On the outside of a tracked vehicle, 6 mm aluminium side plates are held to 20 mm round spacer bars by M6 screws. Each plate has a 6.6 mm hole, and the bar behind it has an M6 thread 16 mm deep. We want a piece between screw and plate that spreads the clamp load, about 6 kN, over the painted surface and leaves nothing for rubble or hose to catch on.

At one place the straight edge of another plate passes 14 mm from the screw's axis. The piece should stand out no more than 10 mm. It meets mud, water and knocks. Six go on each vehicle, 240 a year.

A plain screw head would stand out and press on a small ring of paint. This washer hides the head and widens its seat.

It is turned from 6061-T6 bar and anodised. The 22 mm diameter gives 346 mm² under it, so 6 kN presses with 17 MPa. It also stays 3 mm clear of the neighbouring plate's edge.

The 5 mm thickness takes the whole countersink for an M6 head and leaves about 1.6 mm of straight hole below. The outer edge has a 1.5 mm bevel, so that things slide over it. That leaves a flat ring 2.8 mm wide round the screw head.

With 5 mm here and 6 mm of plate, an M6 x 25 screw reaches 14 mm into the bar.

The part in build123d (millimetres):

```python
"""Trim washer."""

from math import acos, sin, tan
from build123d import *

CLEAR = {3: 3.4, 4: 4.5, 5: 5.5, 6: 6.6, 8: 9.0, 10: 11.0}
SINK = 2.24  # ISO 10642: head diameter over thread diameter
UP = (0, 0, 1)
DOWN = (0, 0, -1)
FRONT = (0, 1, 0)
RIGHT = (1, 0, 0)
TRIM_D = 22
TRIM_T = 5


def rounded_edges(corners, closed=True):
    """Lines and arcs through corners (x, y) or (x, y, radius)."""
    points, knots = [Vector(*c[:2]) for c in corners], []
    for k, (corner, p) in enumerate(zip(corners, points)):
        if len(corner) < 3 or not corner[2]:
            knots.append((p, None, p))
            continue
        a, b = (points[k - 1] - p).normalized(), (points[(k + 1) % len(points)] - p).normalized()
        half = acos(a.dot(b)) / 2
        reach = corner[2] / tan(half)
        knots.append((p + a * reach, p + (a + b).normalized() * corner[2] * (1 / sin(half) - 1), p + b * reach))
    edges = []
    for k, (start, middle, end) in enumerate(knots):
        if middle is not None:
            edges.append(Edge.make_three_point_arc(start, middle, end))
        if (closed or k + 1 < len(knots)) and (end - knots[(k + 1) % len(knots)][0]).length > 1e-6:
            edges.append(Edge.make_line(end, knots[(k + 1) % len(knots)][0]))
    return edges


def outline(corners):
    return Face(Wire(rounded_edges(corners)))


def turned(outside, inside=None, grooves=()):
    """Half section of a round piece, to revolve about Z."""
    inside = inside or [(0, outside[0][1]), (0, outside[-1][1])]
    section = outline([(d / 2, z) for d, z in [*outside, *inside[::-1]]])
    beyond = max(outside)[0]
    for d, start, width in grooves:
        section -= outline([(d / 2, start), (beyond, start), (beyond, start + width), (d / 2, start + width)])
    return Plane.XZ * section


def facing(point, way, x_dir=None):
    """A place whose z axis points that way."""
    return Location(Plane(point, x_dir=x_dir or (FRONT if abs(way[0]) > 0.9 else RIGHT), z_dir=way))


def pin(points, d, length, way=UP, mode=Mode.ADD):
    """Round bosses that start at the points."""
    with Locations(*[facing(p, way) for p in points]):
        Cylinder(d / 2, length, align=(Align.CENTER, Align.CENTER, Align.MIN), mode=mode)


def drill(points, d, depth, way=DOWN):
    pin(points, d, depth, way, Mode.SUBTRACT)


def cone(points, d, depth, way):
    with Locations(*[facing(p, way) for p in points]):
        Cone(d / 2, 0, depth, align=(Align.CENTER, Align.CENTER, Align.MIN), mode=Mode.SUBTRACT)


def countersink(points, size, depth, way=DOWN):
    drill(points, CLEAR[size], depth, way)
    cone(points, SINK * size, SINK * size / 2, way)


TRIM_OUT = [(TRIM_D, 0), (TRIM_D, TRIM_T - 1.5), (TRIM_D - 3, TRIM_T)]

with BuildPart() as washer:
    revolve(turned(TRIM_OUT), Axis.Z)
    countersink([(0, 0, TRIM_T)], 6, TRIM_T)

result = washer.part
```
